- Insulates two neighbouring motor coils that belong to different phases.
- Position: upright in the middle of a stator slot, pushed in along the motor's axis after winding.
- Coils: 22.95 mm high with their end turns. The gap between them is 0.85 mm at the bore end and widens to 4.7 mm at the outer end.
- Radial room: from the slot wedge at 46.4 mm from the axis to the slot liner at 58.75 mm.
- Film covers close both ends of the winding at the coils' full height.
- Up to 160 V between the coils, at about 120 °C; varnish later fixes everything.
- Six slots a motor need one: 1,800 pieces a year.

The tightest place is the 0.85 mm gap at the bore end. Polyester film of 0.35 mm goes in there with 0.5 mm to spare for uneven wire, and it is stiff enough to be pushed in from one end.

The strip is 12.3 mm wide. That fills the 12.35 mm between wedge and liner, so no turn can creep round an edge. It is 22.95 mm long, the same as the coils, because the end turns of the two phases also lie side by side outside the core. A longer strip would hold the end covers off the winding.

A plain rectangle does all of this, and it can go in either way up. It is laser-cut from flat film without any tool. The varnish holds it, so it needs no tabs or folds.

The part in FreeCAD (millimetres):

```python
"""Phase separator, drawn lying flat: x is radial in the motor, and y runs along its axis. Origin: the middle of one end, on the underside."""

import FreeCAD as App
import Part
from FreeCAD import Vector

SHEET_T, STATOR_SHEETS = 0.35, 37  # the stator's steel laminations; a sheet more or less keeps the stack within 0.2 of its height when their thickness varies
STACK_H = STATOR_SHEETS * SHEET_T
LINER_PROUD = 2
COIL_T = 3
COIL_H = STACK_H + 2 * (LINER_PROUD + COIL_T)
FILM_T = 0.35  # polyester of the wedges, separators, covers and resolver insulators
SEPARATOR_W = 12.3
width = SEPARATOR_W

strip = Part.makeBox(width, COIL_H, FILM_T, Vector(-width / 2, 0, 0))

result = strip
Part.show(result)
```
